Each panel has 136 small wire terminals, so this clamping screw is needed 816,000 times a year.

It turns in a tapped hole, 6 x 0.75, in the front face of a tinned aluminium bar. The hole meets a cross hole of 6.5 mm diameter whose axis is 7.3 mm below that face, and the screw's end presses a bare copper wire against the far side. Wires run from 14 AWG, 1.6 mm thick, to 4 AWG, 5.2 mm thick as a solid wire. The same screw must clamp all of them, without damage to strands.

Terminals stand 9.525 mm apart in a row. Electricians tighten them with a flat screwdriver, often several times over the panel's life. The cabinet stands outdoors; damp air gets in, but no direct rain.

At this quantity the screw is cold headed in one blow and its thread is rolled, which wastes almost no steel. It is 23MnB4, hardened to 34 HRC so that the slot survives repeated tightening, and zinc plated against damp.

The length under the head is 11.5 mm. The cross hole's far side is 7.3 + 3.25 = 10.55 mm deep, so the end reaches the thinnest wire before the head can land on the bar. On a solid 4 AWG wire the end stops 5.35 mm deep. Less the 1.25 mm point, 4.1 mm of full thread remains, which fills the 4.05 mm tapped length.

The point tapers to a flat 3.5 mm across, which presses on strands and does not cut them. The head is 7.5 mm across and leaves 2 mm to its neighbour. It is 3.5 mm high, with a slot 1.2 mm wide and 1.6 mm deep. Under it, 1.2 mm of shank stays at the 5.5 mm blank diameter, where the rolled thread ends.

CAD program (FreeCAD, mm):

```python
"""Wire screw."""

import math

import FreeCAD as App
import Part
from FreeCAD import Vector

WIRE_SCREW_D = 6
WIRE_SCREW_L = 11.5
WIRE_BLANK_D, WIRE_NECK = 5.5, 1.2
WIRE_HEAD_D, WIRE_HEAD_H, WIRE_POINT, WIRE_SLOT_W, WIRE_SLOT_H = 7.5, 3.5, 1.25, 1.2, 1.6


def outline(points):
    """A flat face in the XZ plane through (x, z) or (x, z, corner radius)."""
    corners = [Vector(p[0], 0, p[1]) for p in points]
    edges = []
    start = corners[0]
    for i in range(1, len(points)):
        corner = corners[i]
        radius = points[i][2] if len(points[i]) > 2 else 0
        if radius:
            back = (corners[i - 1] - corner).normalize()
            ahead = (corners[(i + 1) % len(corners)] - corner).normalize()
            half = back.getAngle(ahead) / 2
            setback = radius / math.tan(half)
            first, last = corner + back * setback, corner + ahead * setback
            middle = corner + (back + ahead).normalize() * (radius / math.sin(half) - radius)
            edges.append(Part.LineSegment(start, first).toShape())
            edges.append(Part.Arc(first, middle, last).toShape())
            start = last
        else:
            edges.append(Part.LineSegment(start, corner).toShape())
            start = corner
    edges.append(Part.LineSegment(start, corners[0]).toShape())
    return Part.Face(Part.Wire(edges))


def wire_screw_section(shank_d=WIRE_SCREW_D):
    tip, cone = WIRE_SCREW_D / 2 - WIRE_POINT, WIRE_POINT - (WIRE_SCREW_D - shank_d) / 2
    return outline([(0, -WIRE_SCREW_L), (tip, -WIRE_SCREW_L), (shank_d / 2, cone - WIRE_SCREW_L), (shank_d / 2, -WIRE_NECK),
                    (WIRE_BLANK_D / 2, 0.2 - WIRE_NECK), (WIRE_BLANK_D / 2, 0, 0.3), (WIRE_HEAD_D / 2, 0, 0.3), (WIRE_HEAD_D / 2, WIRE_HEAD_H, 1.2), (0, WIRE_HEAD_H)])


screw = wire_screw_section().revolve(Vector(0, 0, 0), Vector(0, 0, 1), 360)

# The slot runs out past the head on both sides
slot = Part.makeBox(2 * WIRE_HEAD_D, WIRE_SLOT_W, 2 * WIRE_SLOT_H,
                    Vector(-WIRE_HEAD_D, -WIRE_SLOT_W / 2, WIRE_HEAD_H - WIRE_SLOT_H))

result = screw.cut(slot)
Part.show(result)
```
